A humanoid robot's torso turns on a motor joint, and this part holds that joint on the cabinet. Heights count from the cabinet's top, which has a 108 mm hole, four 9 mm holes on a 156 mm circle at 45°, a 6 mm dowel hole 78 mm to the front and a 6.6 mm lead hole 79 mm to the back.

The joint's output face must lie at 82 mm. Below it the reducer and its flange are 141.8 mm across and 48 mm long, with six M6 screws on a 128 mm circle; the motor behind is 106 mm across and passes into the cabinet. A turning cone, 175 mm across, begins at 79 mm. A light strip, 4.8 mm wide and 2.5 thick, must show all round. The torso tilts the part with up to 430 N m and twists it with 270. 60 a year.

Everything here is round and shares one axis, so the part is turned from aluminium 6061-T6, drilled on the mill and powder-coated outside. Pocket, underside and holes stay bare, since powder 0.08 mm thick would take most of the joint's 0.2 mm play and settle under the screws.

It is 175 mm across like the cone, and 78 mm high, which leaves a 1 mm gap below it. A 142 mm pocket goes down to 34 mm, where the joint's flange lands and six M6 threads hold it. Below that a 108 mm bore clears the motor.

Four M8 threads from below take the tilt. The torso turns, so it may lean over any one of them; opposite screws stand 156 mm apart, and 430 N m then pulls 430 / 0.156 = 2.8 kN on the one across from it. A 6 mm dowel sets the direction.

The light strip lies flush in a groove 5 mm wide and 2.5 deep, 34 mm up. Its lead rises in a 6.6 mm hole at the back and meets the groove through a 4 mm cross hole.

The part in FreeCAD (millimetres):

```python
"""Pedestal. Here z counts from the floor: the cabinet's top lies at z = 802. The front is -y."""

import math
import FreeCAD as App
import Part
from FreeCAD import Vector

PITCH = {3: 0.5, 4: 0.7, 5: 0.8, 6: 1, 8: 1.25, 10: 1.5, 12: 1.75, 16: 2, 20: 2.5}
CLEAR = {3: 3.4, 4: 4.5, 5: 5.5, 6: 6.6, 8: 9, 10: 11, 12: 13.5, 16: 17.5, 20: 22}
CABINET = dict(top=802, bore=108)
WIDE_MOTOR = dict(flange=6, shoulder=12)
GEAR_32 = dict(motor=WIDE_MOTOR, d=142, length=42, circle=128, screw=6, screws=6)
MOUNT_PIN = (6, 20)  # diameter and length of the dowel that clocks the pedestal
RIM = 4  # how far the joint's output face stands above the pedestal
PEDESTAL = dict(d=175, face=884, light=836, light_w=5, light_t=2.5, circle=156, screw=8, lead=79)
UP = Vector(0, 0, 1)
DOWN = Vector(0, 0, -1)


def circle_of(d, count, start=None):
    """Evenly spaced places on a bolt circle; by default they straddle the x axis."""
    first = 180 / count if start is None else start
    angles = [math.radians(first + 360 * k / count) for k in range(count)]
    return [(d / 2 * math.cos(a), d / 2 * math.sin(a)) for a in angles]


def holes(spots, z, d, depth, direction):
    """Cutters for round holes that go `depth` from the level z, up or down."""
    return [Part.makeCylinder(d / 2, depth, Vector(x, y, z), direction) for x, y in spots]


def thread_depth(d):
    """How deep a blind hole is drilled for 1.5 d of thread."""
    return round(1.5 * d + 4 * PITCH[d])


def case_spots(g):
    """Places of the joint's screws; six of them start on the x axis."""
    return circle_of(g["circle"], g["screws"], 0 if g["screws"] == 6 else None)


def can_seat(g):
    """Depth below the output face at which the joint's flange lands."""
    return g["length"] + g["motor"]["flange"]


def mount_pin(k):
    """Where the pedestal's dowel stands, at the front."""
    return 0, -k["circle"] / 2


def make_pedestal():
    k, g = PEDESTAL, GEAR_32
    r, bore, top = k["d"] / 2, CABINET["bore"] / 2, k["face"] - RIM
    bottom, seat = CABINET["top"], k["face"] - can_seat(g)

    pedestal = Part.makeCylinder(r, top - bottom, Vector(0, 0, bottom))
    pedestal = pedestal.cut(Part.makeCylinder(bore, top - bottom + 2, Vector(0, 0, bottom - 1)))

    # The pocket that takes the joint
    pedestal = pedestal.cut(Part.makeCylinder(g["d"] / 2, k["face"] + 1 - seat, Vector(0, 0, seat)))
    rims = [e for e in pedestal.Edges if e.BoundBox.ZMin > top - 0.1]
    pedestal = pedestal.makeChamfer(0.5, rims)

    # The groove for the light
    low = Vector(0, 0, k["light"] - k["light_w"] / 2)
    groove = Part.makeCylinder(r + 1, k["light_w"], low)
    groove = groove.cut(Part.makeCylinder(r - k["light_t"], k["light_w"], low))
    pedestal = pedestal.cut(groove)

    cutters = holes(case_spots(g), seat, g["screw"], g["motor"]["shoulder"] + 2 + 3, DOWN)
    cutters += holes(circle_of(k["circle"], 4), bottom, k["screw"], thread_depth(k["screw"]), UP)
    cutters += holes([mount_pin(k)], bottom, MOUNT_PIN[0], MOUNT_PIN[1] / 2 + 3, UP)
    cutters += holes([(0, k["lead"])], bottom, CLEAR[6], k["light"] + 4 - bottom, UP)  # the light's lead
    cutters.append(Part.makeCylinder(4 / 2, r - k["lead"], Vector(0, k["lead"], k["light"]), Vector(0, 1, 0)))
    for cutter in cutters:
        pedestal = pedestal.cut(cutter)
    return pedestal.removeSplitter()


result = make_pedestal()
Part.show(result)
```
